At a palletizing robot's elbow, one link passes the level from the lower levelling rod to the upper one. That link is yours.

Datum: the elbow axis, X rearward, Y up, Z outward from the robot's middle plane.

- It turns on a sealed bearing, 55 × 90 × 60, at Z 194 to 254.
- The lower rod's pin is at (278, 112); that rod runs outside, centred on Z 297.
- The upper rod's pin is at (−441, 345); that rod runs inside, centred on Z 180.
- Both pins are 40 mm across, and with their spacers clamp faces at Z 216 and 261.
- Screw heads round the elbow shaft leave room from Z 163 outward.

The tool's overhang, doubled for an emergency stop, puts up to 9 kN in the lower rod and 5 kN in the upper, either way. Any play or error in the pins tips the load. Indoors; 150 a year.

Strength is easy here. The lower rod's 9 kN acts 59 mm beside the plate's middle and bends it with about 15 MPa. Stiffness and true pin positions matter more.

Ductile iron in a sand mould gives a deep plate with bosses where they are needed. The plate is 41 mm deep. A pocket on the inner face leaves a 16 mm web with rims round it, which saves weight high on the arm and keeps the rims' depth.

Each pin's boss is faced at Z 216 and 261, so the pin clamps solid metal 45 mm thick. The hub is 124 mm across and reaches inward to Z 168, 5 mm inside the room. It needs that length for the bearing and a shoulder behind it; a circlip holds the outer side.

All three bores are finished in one set-up, so their distances don't depend on clamping the casting again.

The model, in FreeCAD:

```python
"""Triangle."""

import math
import FreeCAD as App
import Part
from FreeCAD import Vector

STOCK = 4  # on the machined faces of castings
DRAFT = 1.5
LEAD = 0.8  # lead-in chamfer of seats and shaft ends
ROUGH_BREAK = 1
BITE = 0.03  # off a seat that a bearing is pressed into, N7
FIXTURE_D = 8  # holes by which castings are screwed down for milling


def polar(radius, angle, centre=(0, 0)):
    return (centre[0] + radius * math.cos(math.radians(angle)), centre[1] + radius * math.sin(math.radians(angle)))


REAR_LEG, REAR_LEG_ANGLE = 300, 22  # from the elbow axis to the lower rod's pin
FRONT_LEG, FRONT_LEG_ANGLE = 560, 142  # from the elbow axis to the upper rod's pin
UPPER_ROD_SIDE = 180
LOWER_ROD_SIDE = 297
REAR_PIN = polar(REAR_LEG, REAR_LEG_ANGLE)
FRONT_PIN = polar(FRONT_LEG, FRONT_LEG_ANGLE)
ROD_BEARING = (40, 75, 50)
HUB_BEARING = (55, 90, 60)
HUB_CIRCLIP = (82.5, 93.5, 3)
EYE_GAP = 36
LUG_T = 45
TRIANGLE_IN, TRIANGLE_OUT = UPPER_ROD_SIDE + EYE_GAP, LOWER_ROD_SIDE - EYE_GAP
HUB_SEAT_DEPTH = 67

TRIANGLE_LINE = [(0, 156, 222), (276, 128, 62), (250, 1394, -1200), (*FRONT_PIN, 55)]
TRIANGLE_POCKET = [(-105, 90, 30), (150, 90, 24), (150, 148, 24), (20, 490, -305), (-300, 272, 22)]  # on the inner face
TRIANGLE_HUB_D, TRIANGLE_HUB_IN, TRIANGLE_WEB, TRIANGLE_FIXTURE = 124, 168, 16, [(-250, 235), (130, 120)]
TRIANGLE_PARTING = TRIANGLE_OUT - TRIANGLE_WEB


def outline(circles, z, inset=0):
    """A wire of arcs of the given circles and the tangents between them."""
    circles = [(Vector(x, y, z), r - inset) for x, y, r in circles]
    following = circles[1:] + circles[:1]
    runs = []
    for (a, ra), (b, rb) in zip(circles, following):
        turn = App.Rotation(Vector(0, 0, 1), math.degrees(math.asin((ra - rb) / (b - a).Length)))
        way = turn.multVec((b - a).normalize())
        out = Vector(way.y, -way.x, 0)
        runs.append((a + out * ra, b + out * rb, out))
    edges = []
    for (start, end, out), (next_start, _, next_out), (centre, r) in zip(runs, runs[1:] + runs[:1], following):
        middle = centre + (out + next_out).normalize() * r
        edges.append(Part.LineSegment(start, end).toShape())
        edges.append(Part.Arc(end, middle, next_start).toShape())
    return Part.Wire(edges)


def drafted(circles, parting, *heights, edge, draft=2):
    """A cast plate that narrows from its parting to each height."""
    plate = None
    for z in heights:
        inset = abs(z - parting) * math.tan(math.radians(draft))
        half = Part.makeLoft([outline(circles, parting), outline(circles, z, inset)], True, True)
        plate = plate.fuse(half) if plate else half
    return plate.makeFillet(edge, [e for e in plate.Edges if any(abs(e.CenterOfMass.z - z) < 0.01 for z in heights)])


def rod(d, z0, z1, spot=(0, 0)):
    return Part.makeCylinder(d / 2, z1 - z0, Vector(*spot, z0))


def spun(points, spot=(0, 0)):
    """A solid of revolution about Z from (radius, z) corners."""
    corners = [Vector(r, 0, z) for r, z in points]
    profile = Part.Face(Part.makePolygon(corners + corners[:1]))
    return profile.revolve(Vector(0, 0, 0), Vector(0, 0, 1), 360).translated(Vector(*spot, 0))


def boss(d, z0, z1, spot=(0, 0), parting=0, stock=0):
    """A cast boss, d across at the end that lies further from the parting, with the stock off its ends and its rims broken."""
    slope = math.tan(math.radians(DRAFT))
    reach = max(abs(z0 - parting), abs(z1 - parting)) + stock
    drop = ROUGH_BREAK / (1 - slope)  # where a 45 degree chamfer meets the drafted side

    def radius(z):
        return d / 2 + (reach - abs(z - parting)) * slope

    side = [(radius(z), z) for z in (z0 + drop, parting, z1 - drop)]
    return spun([(0, z0), (radius(z0) - ROUGH_BREAK, z0), *side, (radius(z1) - ROUGH_BREAK, z1), (0, z1)], spot)


def seat(d, depth, z, spot=(0, 0)):
    """A cutter for a seat with a lead-in chamfer, worked downward from the height z."""
    r = d / 2
    return spun([(0, z + 0.2), (r + LEAD + 0.2, z + 0.2), (r, z - LEAD), (r, z - depth), (0, z - depth)], spot)


def bearing_seat(bearing, circlip, z, depth, through):
    """A seat with a shoulder under the outer ring and a circlip over it."""
    shoulder = z - depth
    groove = shoulder + bearing[2]
    return [
        seat(bearing[1] - BITE, depth, z),
        rod(bearing[1] - 8, z - through - 1, shoulder + 0.2),
        rod(circlip[1], groove, groove + circlip[2] + 0.15),
    ]


def triangle_skin():
    plate = drafted(TRIANGLE_LINE, TRIANGLE_PARTING, TRIANGLE_IN + 2, TRIANGLE_OUT - 2, edge=9)
    pocket = drafted(TRIANGLE_POCKET, TRIANGLE_IN, TRIANGLE_OUT - 2 - TRIANGLE_WEB, edge=6, draft=8)
    hub = boss(TRIANGLE_HUB_D, TRIANGLE_HUB_IN, TRIANGLE_OUT, parting=TRIANGLE_PARTING)
    lugs = [boss(76, TRIANGLE_IN, TRIANGLE_OUT, pin, TRIANGLE_PARTING, STOCK) for pin in (FRONT_PIN, REAR_PIN)]
    return plate.cut(pocket).multiFuse([hub, *lugs]).removeSplitter()


TRIANGLE_CUTS = [
    *bearing_seat(HUB_BEARING, HUB_CIRCLIP, TRIANGLE_OUT, HUB_SEAT_DEPTH, TRIANGLE_OUT - TRIANGLE_HUB_IN),
    *[seat(ROD_BEARING[0], LUG_T + 1, TRIANGLE_OUT, pin) for pin in (FRONT_PIN, REAR_PIN)],
    *[rod(FIXTURE_D, TRIANGLE_OUT - 2 - TRIANGLE_WEB - 1, TRIANGLE_OUT - 1, spot) for spot in TRIANGLE_FIXTURE],
]

piece = triangle_skin()
for tool in TRIANGLE_CUTS:
    piece = piece.cut(tool)

result = piece
Part.show(result)
```
